A truck's battery isolator and two fuse holders must be reached from outside through a window, 125 mm wide and 60 mm high, whose centre lies 67.5 mm above the housing's floor. The part holds all three behind the window and closes it, so that no finger reaches the wiring; each unit has a 22 mm panel thread with an anti-turn lug, the isolator's body is 46 mm square and sits behind, and the fuse holders have 28 mm bezels in front. The floor has two M5 threads, 148 mm apart, centred on the window and 29.5 mm behind the front wall's inner face, the isolator is turned by hand, and 30 brackets are made a year.

An upright plate behind the window can both carry the units and close the opening. With a foot bent from the same sheet it becomes a plain angle, laser cut from 2 mm DC01, bent once and powder coated.

The upright is 170 mm wide and 105 mm high. It overlaps the window by 22.5 mm at each side and 7.5 mm above, and stands 7.5 mm behind the wall.

The three holes lie in one row at the window's mid-height. The isolator is 45 mm from the first fuse and the fuses are 35 mm apart. That leaves 7.6 mm behind the plate between the isolator's body and the corners of the first fuse's nut, which is 25 mm across flats, and 7 mm in front between the two bezels, and the whole row fits the 125 mm width.

Each hole is 22.3 mm with a 3.2 mm notch for the lug, so turning the isolator can't twist it loose. The 34 mm foot points inward, where its two screws are reached from above.

The part in OpenSCAD (millimetres):

```openscad
// Switch bracket.

$fn = 96;
eps = 0.01;

CLEAR_5 = 5.5;  // ISO 273 medium
PANEL_HOLE = 22.3;
PANEL_KEY = [3.2, 24.1];
HOUSING_Z = 100;
PAN_T = 2.5;
THIN_T = 2;
FLOOR_Z = HOUSING_Z + PAN_T;
VENT_Z = 170;
BRACKET = [170, 34, 105];
BRACKET_HOLES = 148;
BRACKET_UNITS = [-38, 7, 42];  // main switch, fuse holder, control fuse
ANGLE_HOLE = 22;  // from the upright's face to the screws in an angle's foot

// A round hole with its key towards +x.
module panel_hole() {
    circle(d = PANEL_HOLE);
    translate([0, -PANEL_KEY[0] / 2])
        square([PANEL_KEY[1] - PANEL_HOLE / 2, PANEL_KEY[0]]);
}

// An angle whose upright's outer face lies at x = 0, with a bend of inside radius r.
module angle_section(foot, height, t = THIN_T, r = THIN_T) {
    c = r + t;
    step = 360 / $fn;
    polygon(concat(
        [[0, height]],
        [for (a = [180:step:270]) [c + (r + t) * cos(a), c + (r + t) * sin(a)]],
        [[foot, 0], [foot, t]],
        [for (a = [270:-step:180]) [c + r * cos(a), c + r * sin(a)]],
        [[t, height]]
    ));
}

difference() {
    rotate([90, 0, 0])
        linear_extrude(BRACKET[0], center = true)
            angle_section(BRACKET[1], BRACKET[2]);

    for (s = [1, -1])
        translate([ANGLE_HOLE, s * BRACKET_HOLES / 2, -eps])
            cylinder(d = CLEAR_5, h = THIN_T + 2 * eps);

    for (y = BRACKET_UNITS)
        translate([-eps, y, VENT_Z - FLOOR_Z])
            rotate([0, 90, 0])
                linear_extrude(THIN_T + 2 * eps)
                    panel_hole();
}
```
